- In a syringe pump, this part joins the pusher to a turning lead screw, lets go on demand, and slips when the line is blocked.
- Screw: steel, M8 x 1, nearly sharp crests, 6.45 at the root. Heights are from its axis.
- It slides vertically in a pocket 12 along the screw by 23 across, corner radius 3.5, roof at 10.
- Floor: a plate at -10.5. Two springs, 5 outside, stand on it at 7.9 to each side and reach up to 7.5. Together they lift with 65 N.
- A stem from above pushes the part down 1.5, onto the plate; it must then clear the screw by at least 0.4 all round.
- Must carry 100 N on the plunger and give way before 200 N.
- Greased thread; 500 a year.

Springs lift the part, so it must grip the screw from below. I keep only a short thread arc at the bottom, 2.5 mm wide at its crests and nearly 6 mm at its roots, and open a 9 x 9 mm window round the rest. Brass C360 runs well on greased steel and cuts cleanly.

- **Slipping:** with so short an arc the 30° flanks push almost straight down. They overcome the springs at 65 / tan 30° = 113 N without friction, and an estimated 160 N on the plunger with it, which has to be tested.
- **Release:** after 1.5 mm the thread clears the screw by 0.67 mm and the window by 0.5 mm.
- **Body:** 11.94 mm long, so only 0.06 mm of feed is lost in the pocket. It reaches from -9 to 9.5: in mesh it rests on the thread and not on the roof, and released it sits on the plate.
- **Making:** milled outside, then threaded whole on the lathe, since a tool can't follow a broken arc cleanly. The window comes last, and tumbling rounds the crests.

The part in build123d (millimetres):

```python
"""Half nut."""

import math
from build123d import *

LEAD_PITCH = 1
FLANK = 30
ROOT_W = 0.05
NUT_BORE, NUT_ROOT, NUT_TURNS = 6.5, 8.05, 7  # the turns count each way from the middle
PUSHER_LOW = -10.5
POCKET_R = 3.5
POCKET_TOP = 10
NUT, NUT_DROP = (11.94, 22.8), 1.5
NUT_LOW, NUT_TOP = PUSHER_LOW + NUT_DROP, POCKET_TOP - 0.5  # in mesh the nut seats in the thread, released on the spring plate
NUT_FLOOR, NUT_WINDOW, NUT_WINDOW_R = -3, 9, 2.7  # a short arc of thread is left, which rides out at about 160 N on the plunger
SPRING_Y = 7.9
SPRING_HOLE = 5.2
SPRING_L = 18
LOW = (Align.CENTER, Align.CENTER, Align.MIN)


def steps(*corners):
    """Half the section of a turned piece, from (diameter, z) corners."""
    with BuildSketch(Plane.XZ) as section:
        Polygon(*[(d / 2, z) for d, z in corners], align=None)
    return section.sketch


def thread_turn(root, depth):
    """One turn of the feed thread's groove, from its root outward, or inward if the depth is negative."""
    mouth = ROOT_W + 2 * abs(depth) * math.tan(math.radians(FLANK))
    with BuildPart() as turn:
        sweep(steps((root, -ROOT_W / 2), (root + 2 * depth, -mouth / 2), (root + 2 * depth, mouth / 2), (root, ROOT_W / 2)), Edge.make_helix(LEAD_PITCH, LEAD_PITCH, root / 2), is_frenet=True)
    return turn.part


groove = thread_turn(NUT_ROOT, -0.8)
with BuildPart() as nut:
    with BuildSketch(Plane.XY.offset(NUT_LOW)):
        RectangleRounded(*NUT, POCKET_R + 0.5)
    extrude(amount=NUT_TOP - NUT_LOW)
    with Locations(Rot(Y=90)):
        Hole(NUT_BORE / 2)
        with Locations([(0, 0, n * LEAD_PITCH) for n in range(-NUT_TURNS, NUT_TURNS)]):
            add(groove, mode=Mode.SUBTRACT)
    with BuildSketch(Plane.YZ), Locations((0, NUT_FLOOR + NUT_WINDOW / 2)):
        RectangleRounded(NUT_WINDOW, NUT_WINDOW, NUT_WINDOW_R)
    extrude(amount=NUT[0], both=True, mode=Mode.SUBTRACT)
    with Locations((0, 0, PUSHER_LOW)), GridLocations(0, 2 * SPRING_Y, 1, 2):
        Cylinder(SPRING_HOLE / 2, SPRING_L, align=LOW, mode=Mode.SUBTRACT)

result = nut.part
```
